The engine's exhaust leaves its muffler beside the air cleaner, under a closed hood. Lead it forward, in line with the muffler's stub, and let it out at least 90 mm from the outlet's origin, so that the engine doesn't breathe it and it heads for the port in the hood while the deck is up, and out under the hood while it is down.

All lengths run along the stub from that origin. The stub ends at 40 mm. It is 23.6 mm outside and 20 inside, with an M4 thread in its side at 28 mm, 5 deep in a boss that stands into the passage. The muffler's skin stands at a slant and comes up to 14 mm along one side of the stub. Nothing may reach beyond 115 mm, where a cross tube passes as the deck moves.

Engine vibration, red-hot soot and rain are normal. 300 a year.

A straight run on the stub's own axis needs no bend, so a piece of stock tube is enough. A 28 x 2 mm tube has a 24 mm bore, which slips over the 23.6 mm stub and is wider than the stub's own 20 mm passage, so it doesn't throttle the engine. The fit has only 0.4 mm of play, and a stock wall 10% too thick takes up all of it, so buy seamless tube and check that a 23.7 mm plug enters the bore before sawing.

It runs from 15 to 105 mm. The start clears the muffler's slanted skin and leaves 25 mm of overlap on the stub, enough to hold the aim. The end is past the 90 mm asked for and 10 mm short of the limit.

One 4.5 mm hole through one wall, at 28 mm, takes an M4 screw into the stub, which keeps the pipe from sliding off or turning as long as the screw stays in. Medium threadlocker, which holds the machine's other screws, burns away at this heat and would leave nothing to lock this one against vibration, so I have it set in ceramic threadlocker made for exhausts. That goes on clean, dry threads and cures as its maker says before the engine is started. Paint and zinc would burn away, so I choose 304 stainless and leave it bare. It is sawn, drilled and tumbled.

CAD program (FreeCAD, mm):

```python
"""Tail pipe. Pushed over the muffler's stub along z. It takes the exhaust past the air cleaner and aims it at the port in the nose, or under the nose when the deck is down."""

import FreeCAD as App
import Part
from FreeCAD import Vector

PIPE_D = 28
PIPE_WALL = 2
PIPE_ENDS = (15, 105)
PIPE_SCREW = 28  # M4, set in ceramic threadlocker made for exhausts; the common kind burns away here
CLEAR = {3: 3.4, 4: 4.5, 5: 5.5, 6: 6.6, 8: 9, 10: 11, 12: 13}


def ring(outer, inner, start, end):
    base = Vector(0, 0, start)
    return Part.makeCylinder(outer / 2, end - start, base).cut(Part.makeCylinder(inner / 2, end - start, base))


pipe = ring(PIPE_D, PIPE_D - 2 * PIPE_WALL, *PIPE_ENDS)
pipe = pipe.cut(Part.makeCylinder(CLEAR[4] / 2, PIPE_D, Vector(0, 0, PIPE_SCREW), Vector(1, 0, 0)))

result = pipe
Part.show(result)
```
